Two track rollers of a remote-controlled mulcher hang in a small bogie. A side member on each face of the bogie joins the rollers to a central pivot; this is that member.

- Datum: the pivot's axis. The roller axles lie 100 mm ahead of and behind it, and 16 mm below it.
- The pivot and both axles end in M16 threads. Nuts with 30 mm washers clamp the member against the pivot's flat shoulder and the spacers on the axles. The threads leave room for up to 10 mm of it.
- Each roller carries 850 N, shared by the two members of its bogie.
- It swings 10 degrees each way with the pivot.
- A fixed cover's lower edge lies 40 mm above the pivot's axis. The track's inner face runs 42 mm below the roller axles.
- Mud, stones and water reach it on all sides.
- Yearly need: 1,200.

Three seats in one plane call for nothing more than a flat plate. I cut it by laser from 8 mm S235, tumble the edges and zinc plate it.

The outline is drawn tight round three circles: 22 mm in radius at the axles and 26 mm at the pivot. That leaves 7 mm of plate beyond the 30 mm washers at the ends. The lower edge runs straight from axle to axle, so the plate is deepest, 64 mm, at the pivot, where the bending is greatest.

Each end takes 425 N at 100 mm, or 42.5 N m. On the 64 x 8 mm section less its hole, which sits 6 mm above the middle, that is about 9 N/mm² at the top edge. The rest is reserve for stones and side knocks.

The three holes are 16.3 mm, so the plate slips over the M16 threads and is held by clamping. The top stays 14 mm under the cover, and the ends 20 mm above the track.

The model, in build123d:

```python
"""Rocker."""

import math
from build123d import *

BOGIE = (40, 84)
CARCASS, TREAD = 12, 14
ROLLER_R = 42
ROLLER_X = 100
ROLLER_Z = TREAD + CARCASS + ROLLER_R
AXLE_THREAD = 16
ROCKER_T = 8


def polar(radius, angle, centre=(0, 0)):
    return centre[0] + radius * math.cos(math.radians(angle)), centre[1] + radius * math.sin(math.radians(angle))


def closed(edges):
    face = Face(Wire(edges))
    return face if face.normal_at().Z > 0 else -face


def wrap(wheels):
    """Lines and arcs of a loop that runs anticlockwise round wheels (u, v, radius); it passes outside a negative radius."""
    runs = []
    for a, b in zip(wheels, wheels[1:] + wheels[:1]):
        heading = math.degrees(math.atan2(b[1] - a[1], b[0] - a[0]) - math.asin((b[2] - a[2]) / math.dist(a[:2], b[:2])))
        runs.append((heading, polar(a[2], heading - 90, a), polar(b[2], heading - 90, b)))
    edges = []
    for (heading, start, end), (onward, leave, _), wheel in zip(runs, runs[1:] + runs[:1], wheels[1:] + wheels[:1]):
        sweep_angle = (onward - heading) % 360 - 360 * (wheel[2] < 0)
        edges += [Edge.make_line(start, end), Edge.make_three_point_arc(end, polar(wheel[2], heading + sweep_angle / 2 - 90, wheel), leave)]
    return edges


def side_view(y=0):
    """The plane of a side view at y; it extrudes toward the right side."""
    return Plane.XZ.offset(-y)


ROLLER_DROP = BOGIE[1] - ROLLER_Z

ends = [(-ROLLER_X, -ROLLER_DROP), (ROLLER_X, -ROLLER_DROP)]
with BuildPart() as rocker:
    with BuildSketch(side_view()):
        add(closed(wrap([(*ends[0], 22), (*ends[1], 22), (0, 0, 26)])))
        with Locations((0, 0), *ends):
            Circle(AXLE_THREAD / 2 + 0.15, mode=Mode.SUBTRACT)
    extrude(amount=ROCKER_T / 2, both=True)

result = rocker.part
```
